Between two hatch sections of a cart's deck lies a closed section, 1,200 mm along the cart and 2,000 mm across; 80 are needed a year. From its middle, it rests on a 70 mm wide cross channel at 0, on lengthwise ribs at 0 and 330 mm to each side, on 200 mm wide main beams centred 745 mm to each side, and on skirts along its outer edges. At 600 mm each way it joins the square-cut edges of the neighbouring sections, which are 15 mm thick and rest at the same level, and must lie flush with them. Concrete slabs stand on timbers across it, at least 100 mm wide and as long as the deck is wide, with up to 10 t on one. Both faces of the joints can be reached.

A 10 t timber presses with 98,100 / 2,000 = 49 N per mm of its length. Over the 330 mm between ribs that bends the plate by 49 x 330² / 10 = 0.53 kN m. If only the 100 mm strip under the timber worked, 15 mm plate would see 142 MPa, below the yield of S235. The plate beside the strip helps, so I stay at 15 mm.

The joints carry deck forces from section to section, so they are welded right through. The neighbours' edges are square, so only this plate is prepared: 45 degrees from both faces down to a 3 mm root. Welding from both sides also keeps the deck flatter than a one-sided groove would.

The plate is laser-cut, then bevelled. Its two upper outer edges are broken by 0.5 mm for hands and paint.

CAD program (OpenSCAD, mm):

```openscad
// Deck plate.

$fn = 96;

LENGTH = 6000;
WIDTH = 2000;
PLATE = 15;
DECK_BEVEL = 45;  // ISO 9692-1 preparation for this plate's K joints
ROOT_FACE = 3;
EDGE_BREAK = 0.5;
SECTION = LENGTH / 5;  // deck sections
eps = 0.01;

// A plate whose ends are bevelled from both faces, for butt welds of full penetration.
module bevelled(length, width, thickness, angle) {
    depth = (thickness - ROOT_FACE) / 2;
    run = depth * tan(angle);
    x = length / 2;
    z = thickness / 2;
    rotate([90, 0, 0])
        linear_extrude(width, center = true)
            polygon([
                [-x + run, -z], [x - run, -z],
                [x, -z + depth], [x, z - depth],
                [x - run, z], [-x + run, z],
                [-x, z - depth], [-x, -z + depth]
            ]);
}

module edge_break(length) {
    rotate([90, 0, 90])
        linear_extrude(length + 2 * eps, center = true)
            polygon([
                [-EDGE_BREAK - eps, eps],
                [eps, -EDGE_BREAK - eps],
                [eps, eps]
            ]);
}

// A spliced plate with its long edges broken on the top, the side that stays free.
difference() {
    bevelled(SECTION, WIDTH, PLATE, DECK_BEVEL);
    for (side = [0, 1])
        mirror([0, side, 0])
            translate([0, WIDTH / 2, PLATE / 2])
                edge_break(SECTION);
}
```
